On top of a manipulator's platform the laboratory fixes a measuring ring. The same part anchors the dummy spindle that hangs below the platform, and a hoist lifts the platform by it.
- Platform: 26 mm thick with a 60 mm centre bore; four M6 threads on an 84 mm circle in its top.
- Spindle: sits in the same bore from below and fills its lower 8 mm. One M10 x 60 screw from above, on the axis, pulls it up and needs 14 mm of thread in it.
- Measuring ring: 100 mm inside diameter, six M6 screws on a 124 mm circle. It must sit clear of the platform, so that a hand or sling gets under its rim.
- Load: the platform with its three joint forks on the hoist, about 16 kg, and 34 N m from a push on the tool.
- One a year.

Two levels are needed: a seat on the platform and a rim held above it. A hub of 106 mm diameter and 24 mm height gives the hand or sling its room. Above it a hexagon, 145 mm across flats and 16 mm thick, carries six M6 threads for the ring. They lie toward its corners, where there is most metal, and outside the hub, so they can go right through.

A pilot of 60 mm diameter and 8 mm length centres it in the platform. Four M6 screws pass through hub and hexagon; their heads stay within 94 mm, inside the ring.

The spindle's screw sits in a 30 mm bore, 12 mm deep, which sinks its 10 mm head. From there it is 28 + 18 = 46 mm to the spindle, so a 60 mm screw engages 14 mm.

It is C45. Hub and pilot are turned in one chucking so that they run true; hexagon and holes follow on the mill.

The hexagon's upper and lower edges have a 1 mm chamfer all round, smoothed with a file. Left sharp, they can cut a hand or a loaded sling under the rim.

CAD program (CadQuery, mm):

```python
"""Top flange."""

import math
import cadquery as cq

EDGE = 0.5  # lead-in chamfer
PILOT = 0.04
CLEARANCE = {4: 4.5, 5: 5.5, 6: 6.6, 8: 9, 10: 11}
HUB_D = 106
HUB_H = 24
TOP_AF = 145
TOP_T = 16
TOP_BOLT_R = 42
TOP_FIXTURE_R = 62
TOP_CORNER_R = 3
TOP_EDGE = 1  # chamfer on the hexagon's edges, for hand and sling; smoothed with a file
REGISTER_D, REGISTER_L, TOP_BORE_D, TOP_BORE_L = 60, 8, 30, 12


hexagon = (
    cq.Workplane("XY", origin=(0, 0, HUB_H))
    .polygon(6, TOP_AF / math.cos(math.radians(30)))
    .extrude(TOP_T)
    .edges("|Z")
    .fillet(TOP_CORNER_R)
    .faces("|Z")
    .edges()
    .chamfer(TOP_EDGE)
)
hub = cq.Workplane("XY").circle(HUB_D / 2).extrude(HUB_H).faces("<Z").edges().chamfer(EDGE)
register = (
    cq.Workplane("XY")
    .circle((REGISTER_D - PILOT) / 2)
    .extrude(-REGISTER_L)
    .faces("<Z")
    .edges()
    .chamfer(EDGE)
)

result = (
    hexagon.union(hub)
    .union(register)
    .faces(">Z")
    .workplane(origin=(0, 0, 0))
    .cboreHole(CLEARANCE[10], TOP_BORE_D, TOP_BORE_L)
    .faces(">Z")
    .edges(cq.selectors.RadiusNthSelector(-1))
    .chamfer(EDGE)
    .faces(">Z")
    .workplane(origin=(0, 0, 0))
    .polarArray(TOP_BOLT_R, 45, 360, 4)
    .hole(CLEARANCE[6])
    .faces(">Z")
    .workplane(origin=(0, 0, 0))
    .polarArray(TOP_FIXTURE_R, 0, 360, 6)
    .hole(6)
)
```
